An oven's heated chamber goes into its cabinet from behind. Afterwards this part closes the rear, and service staff take it off to reach the rear heaters and the temperature probe.

All sizes are from the middle of the screw pattern, seen from behind.

- The opening reaches 325 left, 309 right, and 315 up and down. Flat flanges surround it.
- 24 fixed M4 threads wait in the flanges. Two rows lie 326 above and below, each with six threads at a pitch of 129.2. Two columns lie 336 left and right, each with six at 125.6. Rows and columns are centred.
- Screw heads are 8 in diameter.
- The cabinet ends 347 to the left and 337 above and below. A breaker's frame begins 373 to the right.
- Insulation ends 8 inside the flanges' outer faces, so nothing presses on the part.
- It is an outer surface, and people handle it by its edges.
- Heaters and leads at 220 V lie behind it, so it must be earthed. The flanges are earthed, and the two screws nearest the upper right corner have serrated washers, 8 in diameter, under their heads.
- 600 a year.

With threads on all four sides and no load, a flat sheet is enough. The screws hold it down at least every 129.2 mm, so it needs no folded edges. It is 1.5 mm DC01, laser cut and powder coated, and weighs 0.69 × 0.67 m × 11.8 kg/m² = 5.5 kg, which one person can lift off.

The size is 690 × 670. That laps the flanges by 20 mm on the left, above and below, and by 36 on the right. The screws sit 9 mm from the edges. The sheet stays 2 mm inside the cabinet's outline and 28 from the breaker's frame.

The 24 holes are 5 mm for M4 screws. Each thread may then lie 0.5 mm off its place, which matters when they are spread over several welded flanges. The 8 mm heads still cover the holes by at least 1 mm all round.

The cut edges are brushed before coating for the hands that carry it, and the corners have a radius of 2.

The coating insulates, so the sheet relies on the two serrated washers for its earth. Their teeth cut through to the steel, and the screws lead on to the flange. Whoever takes the cover off must put both washers back.

The model, in CadQuery:

```python
"""Rear cover."""

import cadquery as cq

BOTH = (-1, 1)
HEIGHT = 674
BOTTOM = 82  # the castors' height
MID_Z = BOTTOM + HEIGHT / 2
SHEET = 1.5
COVER_X, COVER_W, COVER_H = 347, 690, 670
COVER_EDGE, COVER_ROW, COVER_COLUMN, COVER_SCREWS_A_SIDE = 9, 646, 628, 6
COVER_STEPS = [k / (COVER_SCREWS_A_SIDE - 1) - 0.5 for k in range(COVER_SCREWS_A_SIDE)]
COVER_SCREWS = [p for s in BOTH for f in COVER_STEPS for p in ((COVER_X + f * COVER_ROW, MID_Z + s * (COVER_H / 2 - COVER_EDGE)), (COVER_X + s * (COVER_W / 2 - COVER_EDGE), MID_Z + f * COVER_COLUMN))]

w = COVER_W
h = COVER_H
t = SHEET
r = 2
hole = 5
at = [(x - COVER_X, z - MID_Z) for x, z in COVER_SCREWS]

result = (
    cq.Workplane("XY")
    .box(w, h, t, centered=(True, True, False))
    .edges("|Z")
    .fillet(r)
    .faces(">Z")
    .workplane(origin=(0, 0, 0))
    .pushPoints(at)
    .hole(hole)
)
```
